Between a gripper's finger link and its fingertip, this piece turns force into strain for foil gauges of 3 × 4 mm. It must tell force along the finger from force across it, up to 10 N each, acting on the finger's axis 31 mm from the link's end. About 500 microstrain at full range suits the amplifier. The link's end has two M2.5 threads, 6.75 mm either side of the mid plane. The fingertip's body has a floor 3.5 mm to one side of the mid plane, with two 2.2 mm holes 9 and 14.5 mm from the link and 10.75 mm below the axis. Round them runs a groove 4.74 mm wide and 1.5 mm deep, closed 16.9 mm from the link. The body's end wall starts at 22 mm. Its upper arm, 12 mm above the axis, ends 2.3 mm from the link and must find a stop there after 0.3 mm. A pull must be stopped too. A solder tag on an M2 screw ties the piece to the gauges' 0 V. Four a year.

Two pairs of parallel blades, one inside the other, separate the two forces. The outer pair runs along the finger and bends under force across it. The inner pair hangs crosswise from the outer pair's moving end and bends under force along it.

Every blade is 0.8 mm thick and 6 mm wide. The outer ones are 15.5 mm long. With 5 N on each, the moment 3 mm from a root, where the gauge sits, is 5 × 4.75 = 24 N mm. That gives 37 MPa, or about 520 microstrain. The ends move by less than 0.1 mm at 10 N, so the stops stay clear.

The inner block has a key that fits the tip's groove, and two M2 threads. The 2 mm root plate reaches 15 mm up to meet the tip's arm. A set screw in the end bar stops a pull.

7075-T6 has the strength for overloads. Both sides of each blade are milled in one set-up, while solid metal below still holds it.

CAD program (build123d, mm):

```python
"""Sensor flexure. Two blades along X bend under a force across the tip, and two along Y under a force along it."""

from build123d import *

CLEAR = {1.6: 1.8, 2: 2.2, 2.5: 2.7, 3: 3.4, 4: 4.5, 5: 5.5}
CORNER, SHARP = 1.6, 1.1  # radii of the inside corner at the root plate, and of the key's outside corners
SENSOR_SCREW_Z = 6.75
ROOT_T, ROOT_Y, ROOT_HALF = 2, (-5.5, 15), 9
FLEX_HALF, FLEX_Y, FLEX_L = 3, (-16, 11), 21.5
BLADE, FLEX_SLOT, FLEX_BAR = 0.8, 2.1, 2.5
FLEX_POST, OUTPUT_H = 3.5, 4.7  # the fixed side, and the block that carries the tip
OUTPUT_Y = FLEX_Y[0] + BLADE + FLEX_SLOT + OUTPUT_H / 2
INNER_X = (FLEX_POST + FLEX_SLOT, FLEX_L - FLEX_BAR - FLEX_SLOT)
OUTPUT_SCREWS = [(x, OUTPUT_Y) for x in (9, 14.5)]
KEY_X = 6.6
KEY_Z = 5
STOP_STUD = (2.5, 6.5)
TAG_AT = (10, -5.5)  # screen tag on the root plate: Y, Z
DOWN = (Align.CENTER, Align.CENTER, Align.MAX)
ALONG_X = Rot(0, 90, 0)


def at_level(z):
    return Plane.XY.offset(z)


def nearest(items, point):
    return min(items, key=lambda item: (item.center() - Vector(point)).length)


def round_corners(shape, corners, r=0):
    """Each corner is rounded by its own third number, or else by r."""
    for c in corners:
        if radius := (c[2] if len(c) > 2 else r):
            yield nearest(shape.vertices(), c[:2]), radius


def patch(*corners, r=0):
    with BuildSketch() as shape:
        Polygon(*[c[:2] for c in corners], align=None)
        for vertex, radius in round_corners(shape, corners, r):
            fillet(vertex, radius)
    return shape.sketch


def box_patch(x0, x1, y0, y1, r=0):
    return patch((x0, y0), (x1, y0), (x1, y1), (x0, y1), r=r)


def bore(d, depth):
    """A flat-bottomed hole, down from each location."""
    Cylinder(d / 2, depth, align=DOWN, mode=Mode.SUBTRACT)


ARM_UNDER = FLEX_Y[1] - BLADE - FLEX_SLOT - FLEX_BAR  # where the flexure's inner blades hang from
OUTPUT_TOP = OUTPUT_Y + OUTPUT_H / 2


def output_key():
    return box_patch(KEY_X, INNER_X[1], OUTPUT_TOP - OUTPUT_H, OUTPUT_TOP, SHARP)


low, high = FLEX_Y[0] + BLADE, FLEX_Y[1] - BLADE
x0, x1, bar = *INNER_X, FLEX_L - FLEX_BAR
with BuildPart() as flexure:
    with BuildSketch():
        add(patch((0, FLEX_Y[0]), (FLEX_L, FLEX_Y[0]), (FLEX_L, FLEX_Y[1]), (ROOT_T, FLEX_Y[1], CORNER), (ROOT_T, ROOT_Y[1]), (0, ROOT_Y[1])))
        add(patch((FLEX_POST, low, 1), (bar, low, 1), (bar, ARM_UNDER, 1), (x1, ARM_UNDER, 1), (x1, low + FLEX_SLOT), (x0, low + FLEX_SLOT),
                  (x0, high - FLEX_SLOT), (bar, high - FLEX_SLOT, 1), (bar, high, 1), (FLEX_POST, high, 1)), mode=Mode.SUBTRACT)
        add(box_patch(x0 + BLADE, x1 - BLADE, OUTPUT_TOP, ARM_UNDER, 1), mode=Mode.SUBTRACT)
    extrude(amount=FLEX_HALF, both=True)
    extrude(box_patch(0, ROOT_T, *ROOT_Y), ROOT_HALF, both=True)
    extrude(at_level(FLEX_HALF) * output_key(), KEY_Z - FLEX_HALF)
    with Locations(*OUTPUT_SCREWS):
        Hole(2 / 2)
    with Locations(*[Pos(ROOT_T, 0, z) * ALONG_X for z in (-SENSOR_SCREW_Z, SENSOR_SCREW_Z)]):
        bore(CLEAR[STOP_STUD[0]], ROOT_T)
    with Locations(Pos(FLEX_L, OUTPUT_Y) * ALONG_X):
        bore(2, FLEX_BAR)
    with Locations(Pos(ROOT_T, *TAG_AT) * ALONG_X):
        bore(2, ROOT_T)

result = flexure.part
```
